The front roller bearing of a robot's idler shaft, 35 mm outside and 11 mm wide, needs a holder in an aluminium housing that lets a fitter set the play of the neighbouring gear mesh (module 1.5, 20°, centres 94.5 mm) in steps of about 0.02 to 0.03 mm. The housing has a 41 mm bore, 11 mm deep from its face, centred 0.1 mm beside the shaft's nominal axis, square to the line of centres. Its M4 threads lie on a 51 mm circle at ±22.5 and ±90° from the direction away from the mating wheel. That wheel, 85 mm in tip radius, turns 6 mm in front of the face. The bearing carries up to 3.2 kN, in oil. The shaft's rear bearing stays in place, 103 mm from this one, middle to middle; the middle of the teeth lies between them, 81.5 mm from the rear one. One robot has one; 1,200 a year.

Turning an eccentric bush moves the shaft toward or away from the wheel without loose parts. The bearing's seat is bored 0.1 mm off the bush's axis. Sixteen 4.5 mm holes on the 51 mm circle, 22.5° apart, let the bush go on in sixteen positions over the same four threads. One hole from the middle moves the bearing by 0.1 × sin 22.5° = 0.038 mm. The shaft swings about its rear bearing, so the middle of the teeth moves 81.5/103 of that, and the play changes by 2 × 0.038 × 81.5/103 × tan 20° = 0.022 mm. The further steps are finer.

An offset of 0.1 mm can't be seen among sixteen equal holes: without a mark, the fitter couldn't tell the middle setting or which way to turn. So the flange's face has a drilled dot, 2 mm across and 0.5 mm deep, 20 mm from the axis, where no screw head hides it. It lies a quarter turn from the thinnest wall; on that wall, the wheel would hide it in the last settings toward the wheel. Looking at the flange with the wheel below, the dot is at the top in the middle setting, and the thinnest wall on the right. From there the bush turns up to four holes each way: clockwise for less play, anticlockwise for more. With the dot at the bottom the play would be the same as in the middle, but the seat would lie 0.2 mm beside the shaft's nominal axis and the teeth would bear askew.

The 60 mm flange is 5 mm thick, which leaves 1 mm to the wheel's face. A 40.97 mm spigot, 10 mm long, slides into the housing.

The seat is 34.98 mm across and 13 mm deep, so the bearing sits 2 mm below the flange's face. It rests on a 2 mm lip with a 30 mm opening. The wall round it is 2.9 mm at its thinnest.

That thin wall under 3.2 kN speaks for steel. C45 is enough, turned, then bored off centre and drilled on the mill.

CAD program (build123d, mm):

```python
"""Idler bush. Z runs along its axis into the housing, whose face lies at z = 200; in the middle setting X points away from the mating wheel."""

import math
from collections import namedtuple
from functools import cache
from build123d import *

ELBOW_Z = 175
LEAD_IN = 0.6  # chamfer on seats and shaft ends
SLIP = 0.03  # off a pilot or shaft that slides in
SEATED = 0.02  # off the seat of a bearing's outer ring, in iron and steel
PITCH = {3: 0.5, 4: 0.7, 5: 0.8, 6: 1, 8: 1.25, 10: 1.5, 12: 1.75, 16: 1.5}  # M16: a fine thread
CLEAR = {3: 3.4, 4: 4.5, 5: 5.5, 6: 6.6, 8: 9, 10: 11, 12: 13.5, 16: 18}
COUNTERBORE = {4: 8, 5: 10, 6: 11, 8: 15, 10: 18, 12: 20, 16: 34}
Stage = namedtuple("Stage", "module pinion wheel play shift pressure", defaults=[0, 20])  # play: the backlash of the mesh as it is set, half of it off each gear
STAGE_4B = Stage(1.5, 14, 112, 0.08, 0.3)  # set by turning the idler's eccentric bush


def centres(stage):
    return stage.module * (stage.pinion + stage.wheel) / 2


def polar(radius, angle, about=(0, 0)):
    return about[0] + radius * math.cos(math.radians(angle)), about[1] + radius * math.sin(math.radians(angle))


def ring(count, circle, start=0, about=(0, 0)):
    return [polar(circle / 2, start + 360 * k / count, about) for k in range(count)]


WAYS = {"+X": (1, 0, 0), "-X": (-1, 0, 0), "+Y": (0, 1, 0), "-Y": (0, -1, 0), "+Z": (0, 0, 1), "-Z": (0, 0, -1)}
NEXT = {"X": "+Y", "Y": "+Z", "Z": "+X"}


def spot(axis, uv, level):
    return Vector({"X": (level, uv[0], uv[1]), "Y": (uv[0], level, uv[1]), "Z": (uv[0], uv[1], level)}[axis[-1]])


def sign(side):
    return -1 if side[0] == "-" else 1


def seat(side, uv=(0, 0), level=0, turn=0):
    """The place of a round piece whose Z looks to that side."""
    return Plane(spot(side, uv, level), WAYS[NEXT[side[-1]]], WAYS[side]).location * Rot(0, 0, turn)


def rounded_corners(points):
    """For each corner its one point, or the start, middle and end of its arc."""
    out = []
    for before, here, after in zip(points[-1:] + points[:-1], points, points[1:] + points[:1]):
        p, r = Vector(*here[:2]), here[2] if len(here) > 2 else 0
        a, b = (Vector(*before[:2]) - p).normalized(), (Vector(*after[:2]) - p).normalized()
        half = math.radians(a.get_angle(b)) / 2
        arc = [p + a * (r / math.tan(half)), p + (a + b).normalized() * (r / math.sin(half) - r), p + b * (r / math.tan(half))] if r else [p]
        out.append([(q.X, q.Y) for q in arc])
    return out


def outline(points, axis="Z", level=0):
    arcs, edges = [[spot(axis, q, level) for q in arc] for arc in rounded_corners(list(points))], []
    for arc, following in zip(arcs, arcs[1:] + arcs[:1]):
        if len(arc) == 3:
            edges.append(Edge.make_three_point_arc(*arc))
        if (following[0] - arc[-1]).length > 1e-5:
            edges.append(Edge.make_line(arc[-1], following[0]))
    return Wire(edges)


def sketch(points, axis="Z", level=0):
    return Face(outline(points, axis, level))


def slab(points, axis, start, end):
    return Solid.extrude(sketch(points, axis, start), spot(axis, (0, 0), end - start))


def spun(points, axis="Z", uv=(0, 0)):
    """The outline (radius, level) revolved about a line along the axis."""
    return seat("+" + axis[-1], uv) * Solid.revolve(sketch(points, "Y"), 360, Axis.Z)


def steps(start, *runs, bore=False, edge=LEAD_IN):
    """The line (radius, z) of a shaft or bore from its (diameter, end) runs, with a chamfer on each edge that stands out."""
    way, line = -1 if bore else 1, []
    for k, (d, end) in enumerate(runs):
        before, after = (way * (d - runs[j][0]) / 2 if 0 <= j < len(runs) else edge for j in (k - 1, k + 1))
        a, b = (min(max(rise, 0), edge) * bool(d) for rise in (before, after))
        line += [(d / 2 - way * a, start), (d / 2, start + a), (d / 2, end - b), (d / 2 - way * b, end)]
        start = end
    return [p for p, q in zip(line, [None] + line) if q is None or math.dist(p, q) > 1e-6]


Turned = namedtuple("Turned", "outside inside", defaults=[None])


def half_section(piece):
    inside = piece.inside or [(0, piece.outside[0][1]), (0, piece.outside[-1][1])]
    while len(inside) > 2 and inside[0][0] == inside[1][0] == inside[2][0] == 0:
        inside = [inside[0], *inside[2:]]
    return sketch([*piece.outside, *inside[::-1]], "Y")


Drilled = namedtuple("Drilled", "side uv level d depth kind through", defaults=["drill", False])  # drill, tap, ream, flat, bored; paired: reamed to its bottom with its mate screwed on
Bore = namedtuple("Bore", "side uv level d height core mouth", defaults=[0, 0])  # core: open already; mouth: a seat, chamfered that far above its floor
Pocket = namedtuple("Pocket", "side points level height open", defaults=[False])  # open: a face that the cutter may run over
Bolts = namedtuple("Bolts", "side spots level size length grip")  # level: the tapped face; grip: from there to under the heads


def drill_depth(hole):
    """How deep the drill's full diameter goes."""
    return hole.depth + (1 if hole.through else {"tap": 2.5 * PITCH.get(hole.d, 0), "ream": 1.5, "paired": 1.5}.get(hole.kind, 0))


def drill_size(hole):
    return round((hole.d - {"tap": PITCH.get(hole.d, 0), "ream": 0.2, "bored": 0.5}.get(hole.kind, 0)) * 20) / 20


def cutter(cut):
    """The room that a feature takes away."""
    if isinstance(cut, Pocket):
        return slab(cut.points, cut.side, cut.level, cut.level + sign(cut.side) * cut.height)
    r = cut.d / 2
    if isinstance(cut, Bore):
        line = [(0, 0), (r, 0), *([(r, cut.mouth - LEAD_IN), (r + LEAD_IN + 0.2, cut.mouth + 0.2), (0, cut.mouth + 0.2)] if cut.mouth else [(r, cut.height), (0, cut.height)])]
    elif cut.through or cut.kind in ("flat", "bored"):
        line = [(0, -cut.depth - cut.through), (r, -cut.depth - cut.through), (r, 1), (0, 1)]
    else:
        core, deep = drill_size(cut) / 2, drill_depth(cut)
        line = [(0, -deep - core * math.tan(math.radians(20))), *([(core, -deep), (core, -cut.depth)] if core < r else []), (r, -cut.depth), (r, 1), (0, 1)]
    return seat(cut.side, cut.uv, cut.level) * spun(line)


def machine(cuts):
    """Cuts the features from the part that is being built: faces and bores, then holes."""
    for cut in cuts:
        if not isinstance(cut, Drilled):
            add(cutter(cut), mode=Mode.SUBTRACT)
    for kinds in (("flat",), ("bored",), ("drill",), ("tap", "ream", "paired")):
        if holes := [cutter(c) for c in cuts if isinstance(c, Drilled) and c.kind in kinds]:
            add(holes, mode=Mode.SUBTRACT)


def opposite(side):
    return "+-"[side[0] == "+"] + side[1]


def head_level(bolts):
    return bolts.level + sign(bolts.side) * bolts.grip


def cleared(bolts, sunk=0, from_joint=False):
    """Clearance holes, drilled from the heads' side or from the joint face, with counterbores so deep."""
    side, level = (opposite(bolts.side), bolts.level) if from_joint else (bolts.side, head_level(bolts))
    return [*[Drilled(bolts.side, p, head_level(bolts) + sign(bolts.side) * sunk, COUNTERBORE[bolts.size], sunk, "flat") for p in bolts.spots if sunk],
            *[Drilled(side, p, level, CLEAR[bolts.size], bolts.grip, through=True) for p in bolts.spots]]


def along_z(bolts):
    """The same screws, seen in a round piece that is built along Z."""
    return bolts._replace(side=bolts.side[0] + "Z")


def tip(teeth):
    return teeth.module * (teeth.count + 2 + 2 * teeth.shift)


def half_tooth(module, count, shift, thinned, radius, degrees=20):
    """Half of the angle that an involute tooth takes at that radius."""
    pressure, pitch = math.radians(degrees), module * count / 2
    here = math.acos(min(pitch * math.cos(pressure) / radius, 1))
    thick = module * (math.pi / 2 + 2 * shift * math.tan(pressure)) - thinned
    return math.degrees(thick / (2 * pitch) + math.tan(pressure) - pressure - math.tan(here) + here)


def tooth_gaps(teeth):
    """The sketch of all that the hob takes from a blank."""
    top = tip(teeth) / 2 + 0.05
    root = tip(teeth) / 2 - 2.25 * teeth.module
    foot = max(root, teeth.module * teeth.count / 2 * math.cos(math.radians(20)))
    edges, step = [], 360 / teeth.count
    point = lambda r, k, way: Vector(*polar(r, k * step + way * half_tooth(*teeth[:4], r)), teeth.start)
    for k in range(teeth.count):
        for way in (-1, 1):
            edges.append(Edge.make_three_point_arc(*[point(r, k, way) for r in (foot, 0.55 * foot + 0.45 * top, top)]))
            if foot > root:
                edges.append(Edge.make_line(point(root, k, way), point(foot, k, way)))
        edges += [Edge.make_line(point(top, k, -1), point(top, k, 1)), Edge.make_line(point(root, k, 1), point(root, k + 1, -1))]
    return Face(Wire.make_circle(top + 1, Plane.XY.offset(teeth.start)), [Wire(edges)])


def hob(teeth):
    extrude(tooth_gaps(teeth), teeth.end - teeth.start, dir=(0, 0, 1), mode=Mode.SUBTRACT)


AXIS_4 = (0, ELBOW_Z)
IDLER_ANGLE = 12
IDLER_AT = polar(centres(STAGE_4B), IDLER_ANGLE, AXIS_4)
IDLER_FRONT = 208
ECCENTRIC, BUSH_D, BUSH_FACE, BUSH_END, BUSH_CIRCLE = 0.1, 41, 200, 210, 51  # the idler's bush, drawn in the middle of its setting
BUSH_AT = polar(ECCENTRIC, IDLER_ANGLE - 90, IDLER_AT)
BUSH_BOLTS = Bolts("-X", [polar(BUSH_CIRCLE / 2, IDLER_ANGLE + a, BUSH_AT) for a in (-90, -22.5, 22.5, 90)], BUSH_FACE, 4, 16, 5)
BUSH_DOT = Drilled("-Z", (20, 0), head_level(BUSH_BOLTS), 2, 0.5)  # shows the setting: in the middle one it points away from the mating wheel


def round_piece(shape, teeth=None, cuts=()):
    with BuildPart() as piece:
        revolve(half_section(shape), Axis.Z)
        if teeth:
            hob(teeth)
        machine(cuts)
    return piece.part


IDLER_BUSH = (Turned(steps(head_level(BUSH_BOLTS), (60, BUSH_FACE), (BUSH_D - SLIP, BUSH_END)), steps(head_level(BUSH_BOLTS), (30, BUSH_END), bore=True)), None,
              [Bore("-Z", (0, ECCENTRIC), IDLER_FRONT, 35 - SEATED, 13, 0, 13), *cleared(along_z(BUSH_BOLTS)._replace(spots=ring(16, BUSH_CIRCLE))), BUSH_DOT])


@cache
def make_idler_bush():
    return round_piece(*IDLER_BUSH)


result = make_idler_bush()
```
